Please design the folding blade for the clockwise propellers (seen from above) of a spraying drone. 1800 a year.

- Propeller: two blades, 770 mm across, about 12 inch pitch.
- Duty: 60 N a propeller at 2400 rpm for a whole flight, 147 N at 3800 rpm in gusts.
- Pivot: upright, 40 mm from the rotor's axis, on a steel bush 7.96 mm in diameter.
- Height at the pivot: 8.1 mm between two 18 mm washers, with a ring spring below pressing the root up.
- Swing: 125° each way, until the root's edge meets a 12 mm wide ridge on the hub, whose round end is centred 20.3 mm from the rotor's axis. The plate above the root is 22 mm across.

Spin straightens the blade. It meets pesticide, sun, damp air and the odd rice stalk, so it is also a spare part.

A twisted blade needed by the thousand, and again as a spare, is a moulding. PA6-GF30 is stiff and stands knocks.

The tip lies 345 mm from the pivot. Seen from above, the chord is 63 mm at its widest, 140 mm from the rotor's axis, and the angle falls from 19° there to 8° at the tip. At radius 275, 10.3° gives 2π × 275 × tan 10.3° = 314 mm, near 12 inches.

The root is 21 mm wide and 7.9 thick, bored 8.2 for the bush. Taking 60 g at 180 mm radius, the pull at 3800 rpm is 1.7 kN. On about 100 mm² beside the bore that is 17 MPa.

The root needs play in height. A moulding varies by about 0.1 mm and damp swells this nylon by up to about 1%, so a root of 8 mm could become 8.18 in a room of 8.1, and a pinched blade doesn't straighten freely. The root is therefore 7.9 ± 0.1 mm dry: at most 8.08 when damp. The spring takes up the rest.

A solid root and shank would sink and void in the mould, so both are cored from below, under a 2.8 mm skin. The shank's two grooves start inside the root, so the ribs beside them run unbroken through the neck, where lift bends most. I estimate 75 MPa there at full thrust, against about 110 for moist nylon; to be tested.

The part in CadQuery (millimetres):

```python
"""Blade CW."""

import math
import cadquery as cq

PIVOT_R = 40
ROOT_D = 21
ROOT_T = 7.9  # dry, within 0.1: damp swells it to 8.08 at most, in a room of 8.1
PIVOT_BORE = 8.2
ROOT_L = 8  # from the pivot to the middle of the root's outer round
BLADE_ROWS = [  # radius, leading edge, trailing edge, thickness, angle, rise, camber
    (46, 7.5, -7.5, 7, 0, 0, 0), (62, 12, -11, 6.2, 6, 0, 0.6), (92, 21, -28, 4.7, 19, 0, 2.5), (140, 24, -39, 4, 19, 0.3, 3.6), (205, 20, -35, 3.7, 13, 1.4, 3.3),
    (275, 14.5, -27, 3.2, 10.3, 3.1, 2.5), (335, 10.5, -20, 2.4, 8.6, 4.8, 1.8), (372, 6.5, -15, 1.8, 8, 5.8, 1.3), (385, 1, -11, 1.3, 8, 6, 0.6)]
AEROFOIL = [(0, 0, 0), (0.03, 1.15, 0.1), (0.35, 1.5, 1.6), (0.72, 0.6, 1.1), (1, 0, 0)]  # control points, as shares of chord, thickness and camber
BLADE_EDGE, BLADE_SKIN, CORE_D, RING_CORE_D = 0.9, 2.8, 2.8, 2.2
ROOT_CORES, ROOT_CORE_R = [(7.5, -7), (7.5, 7), (12, -5)], 7.3  # cored from below
SHANK_CORE_X = 12  # the shank's grooves start inside the root, so that the ribs beside them run unbroken through the neck
SHANK_CORES = [((SHANK_CORE_X, 5), (52, 13)), ((SHANK_CORE_X, 0), (62, 6))]  # a solid shank is too thick to mould


def polar(radius, angle):
    return radius * math.cos(math.radians(angle)), radius * math.sin(math.radians(angle))


def blade_section(row, hand):
    r, lead, trail, thick, angle, rise, camber = row
    back, face = [], []
    for share, full, bow in AEROFOIL:
        y = lead + (trail - lead) * share
        middle, half = rise + y * math.tan(math.radians(angle)) + camber * bow, (BLADE_EDGE + (thick - BLADE_EDGE) * full) / 2
        back.append((hand * y, middle + half))
        face = [(hand * y, middle - half)] + face
    return cq.Workplane("YZ", origin=(r - PIVOT_R, 0, 0)).bezier(back).lineTo(*face[0]).bezier(face).close().val()


def blade_loft(hand):
    return cq.Workplane(obj=cq.Solid.makeLoft([blade_section(row, hand) for row in BLADE_ROWS]))


def make_blade(hand):
    """Hand 1 turns counter-clockwise from above. The origin is the pivot."""
    loft = blade_loft(hand)
    blade = (
        cq.Workplane("XY")
        .center(ROOT_L / 2, 0)
        .slot2D(ROOT_L + ROOT_D, ROOT_D)
        .extrude(ROOT_T / 2, both=True, taper=2)
        .union(loft)
    )
    ring = [polar(ROOT_CORE_R, 45 * k + 22.5) for k in range(8)]
    for places, d in ((ring, RING_CORE_D), (ROOT_CORES, CORE_D)):
        blade = blade.cut(pins([(x, hand * y) for x, y in places], d / 2, -ROOT_T / 2 - 1, ROOT_T / 2 - BLADE_SKIN))
    for (x0, y0), (x1, y1) in SHANK_CORES:
        length, angle = math.hypot(x1 - x0, y1 - y0), math.degrees(math.atan2(hand * (y1 - y0), x1 - x0))
        groove = (
            cq.Workplane("XY", origin=((x0 + x1) / 2, hand * (y0 + y1) / 2, -12))
            .slot2D(length + CORE_D + 0.4, CORE_D + 0.4, angle)
            .extrude(24, taper=1)
            .intersect(loft.translate((0, 0, -BLADE_SKIN)))
        )
        blade = blade.cut(groove)
    return blade.cut(cq.Workplane("XY").circle(PIVOT_BORE / 2).extrude(ROOT_T, both=True))


def pins(places, radius, z0, z1, draft=1):
    """Round core pins that narrow from z0 up to z1."""
    return cq.Workplane("XY", origin=(0, 0, z0)).pushPoints(places).circle(radius).extrude(z1 - z0, taper=draft)


result = make_blade(-1)
```
